This is the right wall of a tracked robot's welded hull, three a year. Its inner face lies 160 mm from the centre plane; x runs rearward and z up from the ground.

It locates a sprocket housing (70 mm spigot, x −525, z 338), a gear stud (15 mm, −432.7, 344.5) and a gearbox (70 mm spigot, −362.9, 349.3). Cross bars enter at (−267, 382) and (129, 382), both 30 mm, and at (−405, 230), 40 mm. An idler post bolts on with M10 at x 203 and 312, z 338. Cables need a 40 mm hole at (−40, 355). Housing and gearbox are each held by four M8 screws on an 88 mm circle. A gear case closes against the inner face with six M5 screws round the gears, and an M6 bonding screw sits at (−49, 299).

The belly's underside runs through (−618, 280), (−420, 176), (280, 176) and (440, 314). Nose tray, mast and deck rest at z 427, with screws 194 mm from the centre plane: M5 at x −560 and −480 for the tray, M6 at −395 and −290 for the mast, and M6 at −190, 40 and 400 for the deck and the electronics box on it. An M6 eye at x −598, in the same row, holds a mast stay. The track starts at 225 mm. Tow shackles hang at (−616, 262) and (425, 284). The sprocket pulls with 2.5 kN, 117 mm outboard. Outdoor use.

One sheet can be wall, deck support and towing lug together. I use 6 mm 5052-H32, which folds and welds well and is thick enough to take M5 and M6 threads.

The top folds outward to a flange that ends 212 mm from the centre plane, 13 mm short of the track. It stiffens the wall's upper edge and carries deck and mast, and the space between the walls stays open. The bend has a 9 mm inside radius, with the corners relieved at both ends.

The lower edge follows the belly but hangs 5 mm below it, which leaves a corner for the weld. At each shackle the outline grows into a rounded lug 32 mm wide with an 11 mm hole.

The laser cuts the outline. The two 70 mm pilots and the 15 mm one are then milled, because their spacing sets the mesh of the gears. The wall is painted with the welded hull.

CAD program (FreeCAD, mm):

```python
"""Right hull side."""

from math import copysign, cos, radians, sin

import FreeCAD as App
import Part
from FreeCAD import Vector

SIDES = -1, 1
CLEAR = {3: 3.4, 4: 4.5, 5: 5.5, 6: 6.6, 8: 9, 10: 11, 12: 12.5, 16: 16.5, 22: 22.5}
STRUT_X = (-198, 198)
STRUT_Z = 142
STRUT_L = 250
LEAN = 16
TOP_X = [x - STRUT_L * sin(radians(LEAN)) for x in STRUT_X]
TOP_Z = STRUT_Z + STRUT_L * cos(radians(LEAN))
BAR_D = 30
RAM_FOOT = (-405, 230)
RAM_BAR_D = 40
HULL_Y = 160
HULL_T = 6
HULL_BEND = 9
DECK_Z, DECK_T, DECK_HALF = 430, 3, 212
NOSE_X = -625
TAIL_X = 447
KEEL = [(-618, 280), (-420, 176), (280, 176), (440, 314)]
WALL_Y = HULL_Y + HULL_T
TAIL_T = 4
SHACKLES, SHACKLE_LUG, BOND_SCREW = [(-616, 262), (425, 284)], 32, (-49, 299)
FLANGE_Y, TRAY_SCREW_X, FOOT_SCREW_X, STAY_X = 194, (-560, -480), (-395, -290), -598
BOX_SCREW_X = (-190, 40, 400)  # from below, so that box and deck lift off whole above the batteries
GROMMET, GROMMET_D = (-40, 355), 40  # it seals round each lead
DRIVE_X, DRIVE_Z = -525, 338
HOUSING_PILOT = 70
HOUSING_CIRCLE = 88
MODULE = 2.5
GEAR_TEETH = 45
MIDDLE_TEETH = 29
PINION_TEETH = 27
MESH = 4
STUD_D = 15
GEARBOX_PILOT = 70
GEARBOX_CIRCLE = 88
MIDDLE_AT = MODULE * (GEAR_TEETH + MIDDLE_TEETH) / 2
CENTRES = MIDDLE_AT + MODULE * (MIDDLE_TEETH + PINION_TEETH) / 2
(MIDDLE_X, MIDDLE_Z), (PINION_X, PINION_Z) = [(DRIVE_X + r * cos(radians(MESH)), DRIVE_Z + r * sin(radians(MESH))) for r in (MIDDLE_AT, CENTRES)]
CASE_SCREWS = [(x, s * y) for x, y in ((-52, 52), (80, 54), (CENTRES + 54, 25)) for s in SIDES]  # along and across the line of centres
POST_BOLT_X = (203, 312)


def circle_of(count, d, start=0.0, x=0.0, y=0.0):
    return [(x + d / 2 * cos(radians(start + k * 360 / count)), y + d / 2 * sin(radians(start + k * 360 / count))) for k in range(count)]


def holes(d, depth, way, *places):
    return [Part.makeCylinder(d / 2, depth, place, way) for place in places]


def face_of(*curves):
    return Part.Face(Part.Wire([curve.toShape() for curve in curves]))


def slot(centre, end, width):
    """A slot in the XZ plane, with end as the centre of one of its round ends."""
    other = centre * 2 - end
    along = (end - centre).normalize() * (width / 2)
    across = along.cross(Vector(0, 1, 0))
    return face_of(
        Part.Arc(end + across, end + along, end - across),
        Part.LineSegment(end - across, other - across),
        Part.Arc(other - across, other - along, other + across),
        Part.LineSegment(other + across, end + across),
    )


CLINCH = {4: (5.4, 7.9, 2), 6: (8.7, 11, 4)}  # shank, body, height
HULL_BARS = [(x, TOP_Z) for x in TOP_X]
HOUSING_SCREWS, GEARBOX_SCREWS = circle_of(4, HOUSING_CIRCLE, 45, DRIVE_X, DRIVE_Z), circle_of(4, GEARBOX_CIRCLE, 45, PINION_X, PINION_Z)
CASE_HOLES = [(DRIVE_X + p.x, DRIVE_Z + p.y) for x, y in CASE_SCREWS for p in [App.Rotation(Vector(0, 0, 1), MESH).multVec(Vector(x, y, 0))]]
PILOTS = [(HOUSING_PILOT, (DRIVE_X, DRIVE_Z)), (STUD_D, (MIDDLE_X, MIDDLE_Z)), (GEARBOX_PILOT, (PINION_X, PINION_Z))]


def make_left_hull_side():
    top, front, rear = DECK_Z - DECK_T, NOSE_X + DECK_T, TAIL_X - DECK_T - TAIL_T
    bend = top - HULL_T - HULL_BEND
    keel = [(x, z - 5) for x, z in KEEL]

    outline = [(front, keel[0][1]), keel[1], keel[2], (rear, keel[3][1]), (rear, bend - 12), (rear - 6, bend - 6), (rear - 6, bend), (front + 6, bend), (front + 6, bend - 6), (front, bend - 12)]
    wall = Part.Face(Part.makePolygon([Vector(x, -WALL_Y, z) for x, z in outline + outline[:1]]))
    lugs = [slot(Vector(x - copysign(8, x), -WALL_Y, z + 8), Vector(x, -WALL_Y, z), SHACKLE_LUG) for x, z in SHACKLES]

    # the bend and the flange under the deck
    x0, bend_y = front + 6, -WALL_Y - HULL_BEND
    outer, inner = HULL_BEND + HULL_T, HULL_BEND
    c = cos(radians(45))
    flange = face_of(
        Part.Arc(Vector(x0, -HULL_Y, bend), Vector(x0, bend_y + outer * c, bend + outer * c), Vector(x0, bend_y, top)),
        Part.LineSegment(Vector(x0, bend_y, top), Vector(x0, -DECK_HALF, top)),
        Part.LineSegment(Vector(x0, -DECK_HALF, top), Vector(x0, -DECK_HALF, top - HULL_T)),
        Part.LineSegment(Vector(x0, -DECK_HALF, top - HULL_T), Vector(x0, bend_y, top - HULL_T)),
        Part.Arc(Vector(x0, bend_y, top - HULL_T), Vector(x0, bend_y + inner * c, bend + inner * c), Vector(x0, -WALL_Y, bend)),
        Part.LineSegment(Vector(x0, -WALL_Y, bend), Vector(x0, -HULL_Y, bend)),
    )

    through = Vector(0, HULL_T, 0)
    side = wall.extrude(through).multiFuse([lug.extrude(through) for lug in lugs] + [flange.extrude(Vector(rear - 6 - x0, 0, 0))])
    side = side.removeSplitter()

    cutters = []
    for d, centres in [(BAR_D + 0.3, HULL_BARS), (RAM_BAR_D + 0.3, [RAM_FOOT]), *[(d, [centre]) for d, centre in PILOTS], (5, CASE_HOLES), (6, [BOND_SCREW]),
                       (CLEAR[8], [*HOUSING_SCREWS, *GEARBOX_SCREWS]), (CLEAR[10], [*SHACKLES, *[(x, DRIVE_Z) for x in POST_BOLT_X]]), (GROMMET_D, [GROMMET])]:
        cutters += holes(d, HULL_T, Vector(0, 1, 0), *[Vector(x, -WALL_Y, z) for x, z in centres])
    for d, places in ((5, TRAY_SCREW_X), (6, [STAY_X]), (CLINCH[6][0], FOOT_SCREW_X), (CLEAR[6], BOX_SCREW_X)):
        cutters += holes(d, HULL_T, Vector(0, 0, -1), *[Vector(x, -FLANGE_Y, top) for x in places])
    return side.cut(cutters)


result = make_left_hull_side().mirror(Vector(0, 0, 0), Vector(0, 1, 0))
Part.show(result)
```
